Friction material is needed for both faces of a clutch disc that runs in oil at up to 130 °C. The disc's steel core is 0.7 mm thick and 138 mm across, with a plain flat face outside 56.8 mm radius; the thin steel plates that clamp it have a 115 mm bore and the same outside diameter, and stand 1.8 mm apart when closed. The worst clamp load is 20.7 kN on each face. Cooling oil arrives at the bore and has to pass outward even while the clutch is closed. There are ten discs in a transaxle and 300,000 transaxles a year, so the material must cut with little waste.

I use phenolic-impregnated friction paper, die-cut and bonded to the core under heat and pressure. A full ring would waste the middle of the sheet, so each face is made of eight equal segments that nest in the strip. That makes 160 pieces a transaxle, or 48 million a year, from one die shape.

Each segment is 0.55 mm thick, half of what the core leaves between the plates. It runs from 58 to 68.5 mm radius, 0.5 mm inside both edges of the thin steel plates. Only at the reaction plate's stepped rear face, 135 mm across, does the paper hang over, by 1 mm.

Neighbouring segments stand 2 mm apart, which gives eight straight oil grooves right through. They cost 4 % of the area; the remaining 4,000 mm² carries 20.7 kN at 5.2 MPa on average. Corners are rounded to 1 mm.

The part in OpenSCAD (millimetres):

```openscad
// Lining. One segment.

$fn = 360;

EDGE = 0.5;
DISC_R = 69;
DISC_T = 1.8;
CORE_T = 0.7;
LINING_T = (DISC_T - CORE_T) / 2;
SEGMENTS = 8;
GROOVE_W = 2;  // cooling oil runs out between the segments
PLATE_BORE_R = 57.5;
CORNER_R = 1;

// wedge between the centre lines of two grooves, less half a groove on each side
module sector() {
    x = 2 * DISC_R;
    y = x * tan(180 / SEGMENTS);
    offset(delta = -GROOVE_W / 2)
        polygon([[0, 0], [x, -y], [x, y]]);
}

module segment() {
    intersection() {
        difference() {
            circle(r = DISC_R - EDGE);
            circle(r = PLATE_BORE_R + EDGE);
        }
        sector();
    }
}

module lining() {
    linear_extrude(height = LINING_T)
        offset(r = CORNER_R)
            offset(delta = -CORNER_R)
                segment();
}

lining();
```
